Two copper charging contacts under a robot, at about 25 V and 10 A, must be held apart and kept off the metal bumper carrier that supports them. From the midpoint between them, on the carrier's upper face, the contacts are 25 mm to each side, with heads 22 across below and M6 studs 22 long that rise from this face and also take a thin nut, a cable lug and a lock nut; the carrier has a window 80 x 30 round the heads and 4.5 mm holes 51 to each side. The dock's springs push up with about 20 N each, wet floors splash the area, and one per robot makes 300 a year.

It has to insulate, stay stable when wet and carry a small load. Acetal takes up little water, so I use it in 10 mm plate, cut by laser and drilled. A mould wouldn't pay for 300 flat blocks.

The block is 120 x 36. It covers the 80 x 30 window with 3 mm to spare on the long sides and reaches past the screw holes at the ends. The heads bear on its underside inside the window, 4 mm clear of the metal all round and 28 from each other.

Holes of 6.6 take the studs and 4.5 the screws. Ten millimetres of block leaves 12 of stud for nuts and lug.

Each spring's 20 N acts 26 mm from a screw: 0.52 N m on the section through the stud hole, 29.4 x 10, is about 1 MPa. Corners of radius 5 finish it.

The part in build123d (millimetres):

```python
"""Contact block."""

from build123d import *

CONTACT_X = 25
CONTACT_BLOCK = (120, 36, 10)
CONTACT_SCREW_X = 51
SIDES = (1, -1)  # right, left
CLEAR = {3: 3.4, 4: 4.5, 5: 5.5, 6: 6.6, 8: 9}


def both(points):
    """The points on the right, then their mirror images on the left."""
    return [(s * p[0], *p[1:]) for s in SIDES for p in points]


def punch(points, d):
    """Round holes for the sketch of a plate."""
    return [Face(Wire.make_circle(d / 2, Plane((x, y, 0)))) for x, y in points]


with BuildPart() as block:
    with BuildSketch():
        RectangleRounded(*CONTACT_BLOCK[:2], 5)
        add(punch(both([(CONTACT_X, 0)]), CLEAR[6]) + punch(both([(CONTACT_SCREW_X, 0)]), CLEAR[4]), mode=Mode.SUBTRACT)
    extrude(amount=CONTACT_BLOCK[2])

result = block.part
```
